- Upright cross plate under a robot's deck. It carries the inner ends of the wheel arms and one end of the battery tub.
- Datum: middle of its top edge, on the deck's underside; x sideways, z up.
- Deck: clearance holes for M5 at x = 0 and ±54; for 4 mm dowels, a reamed hole at one of x = ±27 and a slot along x at the other.
- Arm pivots: 8 mm shoulder screws, square to the plate, at (±50.05, −165.5) and (±78.55, −69.5), in line with a second plate 82 away.
- Spacers to that plate: 12 mm across, M5, at (±36, −189).
- Tub: inner faces at x = ±90, floor at z = −202, bends of 4 mm inside radius; M5 screws from the sides at z = −105 and −170.
- Worst load: about 3.5 kN sideways on a lower pivot, when a wheel strikes a kerb.
- Outdoors, wet.
- Make 200 a year.

Everything fastens to the edges or the face of one flat plate, so I cut it by laser from 6061 and finish only what must be exact.

The thickness is 8 mm. It leaves 1.5 mm beside an M5 thread in the edge, and at the pivot 3.5 kN / (8 × 7.5 mm) is about 60 MPa, far below the alloy's yield. The plate is 180 × 202 mm and fills the tub's section; its lower corners are rounded 6 mm to pass the tub's bends.

A laser edge is neither square nor true enough to set the wheels by. The top edge is therefore milled, then drilled for two dowels and tapped for three M5 screws 13 mm deep. The pivot holes are reamed to 8 mm in line with the second plate, so the shoulders bear on plain metal and no thread takes wheel loads there. The plate is tumbled and anodised.

The model, in build123d:

```python
"""Inner bulkhead. Here z is the height above the ground: the brief's datum, on the deck's underside, is at z = 305."""

import math
from build123d import *

KINGPIN_X = 196
ARM_L = 94
ARM_RISE = 12
LOWER_PIVOT, UPPER_PIVOT = (-54, 120), (-25.5, 216)  # the arms' outer pivots, at the wheel: x from its steering axis, z from the ground
PIN_D = 8
BELLY_Z = 100
DECK_Z = 305
BULKHEAD_T = 8
BULKHEAD_SCREWS = (-54, 0, 54)
BULKHEAD_DOWELS = (-27, 27)
DOWEL_D = 4
DOWEL_SUNK = 8
TIE_AT = (36, 116)
SHEET_T = 3
TUB_HALF = 93
TUB_SCREWS = (135, 200)
PITCH = {2.5: 0.45, 3: 0.5, 4: 0.7, 5: 0.8, 6: 1, 8: 1.25, 12: 1.5, 16: 1.5}
CLEAR = {2.5: 2.9, 3: 3.4, 4: 4.5, 5: 5.5, 6: 6.6, 8: 9}
X, Y, Z = Vector(1, 0, 0), Vector(0, 1, 0), Vector(0, 0, 1)
CUT = Mode.SUBTRACT
BOTH = (-1, 1)


def sin(degrees):
    return math.sin(math.radians(degrees))


def cos(degrees):
    return math.cos(math.radians(degrees))


def mirrored(half):
    """An outline from its half on +x."""
    return [*half, *[(-p[0], *p[1:]) for p in half[::-1] if p[0]]]


def block(x0, x1, y0, y1, z0, z1, mode=Mode.ADD):
    with Locations(((x0 + x1) / 2, (y0 + y1) / 2, (z0 + z1) / 2)):
        Box(abs(x1 - x0), abs(y1 - y0), abs(z1 - z0), mode=mode)


def rods(d, points, way, length, mode=Mode.ADD):
    add([Solid.make_cylinder(d / 2, length, Plane(p, z_dir=way)) for p in points], mode=mode)


def holes(d, points, way, depth):
    rods(d, points, way, depth, CUT)


def tapped(m, points, way, depth):
    """Blind threads, with the tap drill running on below them."""
    holes(m, points, way, depth)
    holes(m - PITCH[m], points, way, depth + 2 * PITCH[m])


def mouths(d, mouth, points, way):
    """Widens the start of holes at 45 degrees."""
    add([Solid.make_cone(mouth / 2, d / 2, (mouth - d) / 2, Plane(p, z_dir=way)) for p in points], mode=CUT)


ARM_REACH = Vector(-ARM_L * cos(ARM_RISE), 0, ARM_L * sin(ARM_RISE))
INNER_PIVOTS = [(KINGPIN_X + x + ARM_REACH.X, z + ARM_REACH.Z) for x, z in (LOWER_PIVOT, UPPER_PIVOT)]
PIVOT_HOLES, BULKHEAD_PINS = [(side * x, 0, z) for side in BOTH for x, z in INNER_PIVOTS], [(x, BULKHEAD_T / 2, DECK_Z) for x in BULKHEAD_DOWELS]
TIE_HOLES = [(x, 0, z) for x, z in mirrored([TIE_AT])]


def bulkhead(half, bottom):
    """Drawn on y = 0, and BULKHEAD_T thick toward +y."""
    with BuildPart() as plate:
        block(-half, half, 0, BULKHEAD_T, bottom, DECK_Z)
        fillet(plate.edges().filter_by(Axis.Y).group_by(Axis.Z)[0], 6)
        holes(PIN_D, PIVOT_HOLES, Y, BULKHEAD_T)
        mouths(PIN_D, PIN_D + 1, PIVOT_HOLES, Y)
        holes(CLEAR[5], TIE_HOLES, Y, BULKHEAD_T)
        tapped(5, [(x, BULKHEAD_T / 2, DECK_Z) for x in BULKHEAD_SCREWS], -Z, 13)
        holes(DOWEL_D, BULKHEAD_PINS, -Z, DOWEL_SUNK + 1)
    return plate.part


half = TUB_HALF - SHEET_T
with BuildPart() as plate:
    add(bulkhead(half, BELLY_Z + SHEET_T))
    for side in BOTH:
        tapped(5, [(side * half, BULKHEAD_T / 2, z) for z in TUB_SCREWS], -X * side, 11)

result = plate.part
```
